Eight posts hold the roof of a small quadcopter 30 mm above its floor, face to face. At 3,000 aircraft a year we need 24,000.

An M3 screw enters each end on the post's axis, 6 mm deep, and is tightened to about 1 kN against a carbon plate. The post's length sets the gap between the plates, and other pieces are squeezed in that gap, so all eight must match. The nearest neighbour is a flat face 3.5 mm from the axis.

In a crash one post may be pulled with about 85 N. The body is open, so rain and wet grass reach it. Weight counts eight times over.

A round post with a thread at each end is a turned part, so it comes off bar in 6061-T6 aluminium. It is then anodised against the wet and to keep bare metal off the carbon.

The ends are 6 mm across, inside the 7 mm that the neighbour allows. Between the edge chamfer and the 3.5 mm thread mouth, 15 mm² bears on the plate, so 1 kN gives about 67 MPa. Each thread is 7 mm deep, one more than the screw needs.

The pieces squeezed in the gap push the plates apart, so the screws pull on the post's middle too, but with no more than their 1 kN. The middle can still be thinner than the ends. It is waisted to 5 mm, and the 2.5 mm core hole runs right through. That leaves 14.7 mm², and an 85 N pull gives 5.8 MPa. With the full 1 kN added it is 74 MPa, under a third of the alloy's yield strength of 240 MPa. The full diameter continues for 6.5 mm from each face before it tapers. Both ends are alike, so the post can't be fitted upside down.

The part in build123d (millimetres):

```python
"""Standoff."""

from build123d import *

THREAD_D = 3
THREAD_PITCH = 0.5
THREAD_MOUTH = 3.5
POST_L = 30
POST_D = 6
POST_WAIST_D = 5
POST_END_L = 6.5
POST_TAPER_L = 2
POST_CHAMFER = 0.2
POST_THREAD_L = 7
TAP_DRILL = THREAD_D - THREAD_PITCH  # the core hole runs right through
length = POST_L

rim, waist, mouth, thread, core = POST_D / 2, POST_WAIST_D / 2, THREAD_MOUTH / 2, THREAD_D / 2, TAP_DRILL / 2
end = [(core, POST_THREAD_L), (thread, POST_THREAD_L), (thread, mouth - thread), (mouth, 0), (rim - POST_CHAMFER, 0),
       (rim, POST_CHAMFER), (rim, POST_END_L), (waist, POST_END_L + POST_TAPER_L)]
with BuildPart() as post:
    with BuildSketch(Plane.XZ):
        Polygon(*end, *[(r, length - z) for r, z in reversed(end)], align=None)
    revolve(axis=Axis.Z)

result = post.part
```
